Food cartridges lie on top of the machine and are changed by hand several times a day, pressed in from above and pulled out again. Two cradles hold each of three cartridges: 120 cradles a year.

Datum: the top plate's surface, under the cartridge's axis. The barrel is 46 mm across and its axis is 36 mm up. The plate is 6 mm thick and has clearance holes 17 mm to each side for 2.9 x 13 mm tapping screws from below. The next cartridge lies 60 mm away with a cradle of its own. A bracket spans the third cartridge 10 mm above its barrel, so that one is slid in raised from the rear and then pressed down. A full cartridge weighs about 0.33 kg, so the weight is no worry, but its hose tugs lengthwise as the machine moves. A strip of foam tape, 12 x 1.5 mm, is to line the lower half and stop it sliding.

The cradle has to spring, so the print direction matters most. It is PETG, printed lying on its side, so the arms bend along the layers and not across them.

The ring is 6 mm thick round a 46 mm seat, 58 mm over all, which leaves 2 mm to the next cradle. The arms rise 10 mm above the axis and narrow to a 44.4 mm throat. The barrel spreads each by 0.8 mm on its way in; I expect about 11 N an arm, to be tested. Above the throat the mouth flares to guide the barrel. To clear the throat a barrel must rise 12 mm, and the third has only 10 mm under its bracket. Raised that far it still spreads each arm by about 0.45 mm, some 6 N, so it has to be slid in and out lengthwise against that light grip.

A recess 1 mm deep takes the 1.5 mm foam, which therefore stands 0.5 mm proud and is squeezed by the barrel. Behind it 5 mm of wall remains.

A 16 mm web joins the ring to a foot 44 mm wide and 8 mm high, where the screws find 7 mm of grip. The cradle is 14 mm long, just over the tape's width.

The part in CadQuery (millimetres):

```python
"""Cartridge clip. A sprung cradle, drawn lying as it is printed: y is up in the product."""

import math
import cadquery as cq

PILOT = 2.3
TOP_Z = 436
CARTRIDGE_D = 46
CARTRIDGE_Z = 472
CLIP_W = 14
CLIP_WALL = 6
CLIP_FOOT = 4
CLIP_SCREW_Y = 17
CLIP_GRIP = 0.8
FOAM_ROOM = 1  # foam tape keeps a cartridge from sliding

r, axis = CARTRIDGE_D / 2, CARTRIDGE_Z - TOP_Z
throat = r - CLIP_GRIP
throat_y = axis + math.sqrt(r ** 2 - throat ** 2)
recess = r + FOAM_ROOM
outer = r + CLIP_WALL
foot = CLIP_SCREW_Y + 5
stem = 8
stem_y = axis - math.sqrt(outer ** 2 - stem ** 2)

# points halfway along the outer and the gripping arcs
outer_x, outer_y = outer * math.sqrt(0.5), axis - outer * math.sqrt(0.5)
grip_angle = math.acos(throat / r) / 2
grip_x, grip_y = r * math.cos(grip_angle), axis + r * math.sin(grip_angle)

clip = (
    cq.Workplane("XY")
    .moveTo(-foot, 0)
    .lineTo(foot, 0)
    .lineTo(foot, 2 * CLIP_FOOT)
    .lineTo(stem, 2 * CLIP_FOOT)
    .lineTo(stem, stem_y)
    .threePointArc((outer_x, outer_y), (outer, axis))
    .lineTo(outer, axis + 10)
    .lineTo(r + 0.8, axis + 10)
    .lineTo(throat, throat_y)
    .threePointArc((grip_x, grip_y), (r, axis))
    .lineTo(recess, axis)
    .threePointArc((0, axis - recess), (-recess, axis))
    .lineTo(-r, axis)
    .threePointArc((-grip_x, grip_y), (-throat, throat_y))
    .lineTo(-r - 0.8, axis + 10)
    .lineTo(-outer, axis + 10)
    .lineTo(-outer, axis)
    .threePointArc((-outer_x, outer_y), (-stem, stem_y))
    .lineTo(-stem, 2 * CLIP_FOOT)
    .lineTo(-foot, 2 * CLIP_FOOT)
    .close()
    .extrude(CLIP_W / 2, both=True)
)

pilots = (
    cq.Workplane("XZ")
    .pushPoints([(-CLIP_SCREW_Y, 0), (CLIP_SCREW_Y, 0)])
    .circle(PILOT / 2)
    .extrude(-2 * CLIP_FOOT)
)

result = clip.cut(pilots)
```
